- Joins a gripper's piston crosshead to the tail of one jaw. Two links work side by side, crossing each other.
- Pins: hardened, 3.01 mm, one at each end, 21 mm apart. The link turns about 12° on the crosshead's pin and 30° on the jaw's, greased.
- Jaw end: a slot 3.24 mm wide.
- Crosshead end: a fork 6.38 mm wide, shared by both links.
- Obstacle: with the jaws open, the rounded edge of a fixed blade comes within 2.45 mm of the line between the pins, 8.9 mm from the jaw's pin.
- Load, before seal friction: normally shared, but if one jaw touches first a single link pulls 555 N. Opening pushes with 345 N.
- Needed: 1,200 a year.

A flat bar with two eyes does this job. It is laser-cut from tool steel O1, drilled in a jig and hardened; both eyes are then ground to 3.03 mm, for 0.02 mm of play on the pins.

The thickness of 3.04 mm lets two links share the 6.38 mm fork with 0.3 mm left over, and gives 0.2 mm in the jaw's slot.

The eyes are 5 mm across. Beside the hole, 1.97 x 3.04 mm remains in total, so 555 N gives 93 MPa. Pressure on the pin is about 555 / (3 x 3.04) = 61 MPa.

Between the eyes the link narrows to 3.5 mm. At the full 5 mm it would just touch the blade's edge with the jaws open; the waist clears it by 0.7 mm. The waist still has 10.6 mm² of section, more than the eyes. Blends of R3 join the two widths.

The part in OpenSCAD (millimetres):

```openscad
// Toggle link. Origin in the jaw's eye, the crosshead's eye along +X.

$fn = 96;

FINE = 0.02;
M6 = 0.01;  // a pin of tolerance m6, over its nominal size
LINK_L = 21;
LINK_W = 5;
LINK_T = 3.04;
LINK_WAIST = 3.5;  // the waist passes the blade when the jaws are open
LINK_BLEND = 3;
PIN_D = 3;
PIN_EYE = PIN_D + M6 + FINE;

module outline() {
    offset(r = -LINK_BLEND) offset(delta = LINK_BLEND) {
        translate([0, -LINK_WAIST / 2]) square([LINK_L, LINK_WAIST]);
        for (x = [0, LINK_L])
            translate([x, 0]) circle(d = LINK_W);
    }
}

module link() {
    linear_extrude(height = LINK_T)
        difference() {
            outline();
            for (x = [0, LINK_L])
                translate([x, 0]) circle(d = PIN_EYE);
        }
}

link();
```
